A wafer lift has its belt, lead screw and circuit boards behind this cover, which closes the front, both sides and the top. Datum: x from the back plate's middle, positive to the right from behind; y forward from its outer face; z up from the chamber roof.
- Back plate: 152.4 mm wide, 9.5 mm thick, top at z 378. Spare M4 threads in its side edges at y 4.75, z 121 and 352.5.
- End plate (z 30 to 42.7) and drive shelf end at y 112.5, with M4 threads at x 0, z 36.35 and 268.5.
- Connector flange, 12.5 × 39.2 mm, at x 64, z 85.
- Lamps at x 62.45, z 217 and 225.
- Handle arms that turn below the sides reach up to z 29.3.
- It must draw off forward for mounting the lift.
- 100 are needed a year.

At 100 a year a drawn shell would not repay its dies. I laser cut one blank from 1.2 mm stainless 304 and fold the top and both sides back from the front. Only two corners, between top and sides, then need welding. They are ground round to 1 mm and the cover is brushed.

Inside it is 153.2 mm wide, 0.4 mm clear of the back plate on each side and above, so it slides on from the front without play that shows. The lower edge lies at z 31. That covers 11.7 mm of the end plate's edge and stays 1.7 mm above the turning handle arms.

Two screws through 5 mm holes in the front hold it, so it comes off forward once they are out. The window for the connector is 16 × 43 mm, nearly 2 mm larger than the flange all round. Two 4 mm holes show the lamps. Four 5 mm side holes match the back plate's spare threads and stay empty.

The part in FreeCAD (millimetres):

```python
"""Cover. One blank: the top and both sides fold back from the front, and meet in two corner welds. Drawn as welded and ground.

z = 0 is its lower edge, 31 above the chamber roof; x and y are the brief's.
"""

import FreeCAD as App
import Part
from FreeCAD import Vector

LEFT = Vector(-1, 0, 0)
RIGHT = Vector(1, 0, 0)
FRONT = Vector(0, 1, 0)
SHEET, BEND_R = 1.2, 1.2
BEND_OUT = BEND_R + SHEET
WIDTH, DEPTH, TOP = 152.4, 112.5, 378
STOCK, BACK_T = 12.7, 9.5
FOOT_H = 30
WALL_X = 44.5
WALL_OUT = WALL_X + STOCK / 2
SHELF_Z = 268.5
COVER_GAP, COVER_LOW = 0.4, 31
COVER_HALF, COVER_TOP = WIDTH / 2 + COVER_GAP + SHEET, TOP + COVER_GAP + SHEET
COVER_WELD_R = 1  # the corner welds between top and sides are ground round
COVER_HOLE_D, COVER_SIDE_Z = 5, (121, 352.5)
COVER_FRONT_Z, COVER_WINDOW = (FOOT_H + STOCK / 2, SHELF_Z), (16, 43, 2)
BOARD_T = 1.6
STANDOFF_H = 8
LAMP_UP, LAMP_Z, LAMP_HOLE = 2, (225, 217), 4  # supply and status lamps on the front edge of a circuit board
LAMP_X = WALL_OUT + STANDOFF_H + BOARD_T + LAMP_UP
HOST_X = 64
HOST_Z = 85


def slab(x, y, z):
    """A box from and to along each axis."""
    return Part.makeBox(x[1] - x[0], y[1] - y[0], z[1] - z[0], Vector(x[0], y[0], z[0]))


def folded(box, r):
    """The box with its front edges rounded, except the lowest."""
    b = box.BoundBox
    edges = [e for e in box.Edges
             if e.CenterOfMass.y > b.YMax - 0.01 and e.CenterOfMass.z > b.ZMin + 0.01]
    return box.makeFillet(r, edges)


def holes(points, out, d, depth):
    """Holes into the face that looks along out."""
    return [Part.makeCylinder(d / 2, depth, p, -out) for p in points]


front, top = DEPTH + SHEET, COVER_TOP - COVER_LOW
room = folded(slab((SHEET - COVER_HALF, COVER_HALF - SHEET), (0, DEPTH), (0, top - SHEET)), BEND_R)

blank = slab((-COVER_HALF, COVER_HALF), (0, front), (0, top))
welds = [e for e in blank.Edges
         if e.CenterOfMass.z > top - 0.01 and abs(e.CenterOfMass.x) > COVER_HALF - 0.01]
section = blank.makeFillet(COVER_WELD_R, welds)
cover = folded(blank, BEND_OUT).common(section).cut(room)

cuts = []
for out in (LEFT, RIGHT):
    cuts += holes([Vector(out.x * COVER_HALF, BACK_T / 2, z - COVER_LOW) for z in COVER_SIDE_Z], out, COVER_HOLE_D, SHEET)
# The side holes stand empty; two screws in the front hold the cover, beside the lamps and the host connector's window
cuts += holes([Vector(0, front, z - COVER_LOW) for z in COVER_FRONT_Z], FRONT, COVER_HOLE_D, SHEET)
cuts += holes([Vector(LAMP_X, front, z - COVER_LOW) for z in LAMP_Z], FRONT, LAMP_HOLE, SHEET)
w, h, r = COVER_WINDOW
window = Part.makeBox(w, SHEET, h, Vector(HOST_X - w / 2, DEPTH, HOST_Z - COVER_LOW - h / 2))
cuts.append(window.makeFillet(r, [e for e in window.Edges if e.BoundBox.YLength > SHEET / 2]))

result = cover.cut(cuts).removeSplitter()
Part.show(result)
```
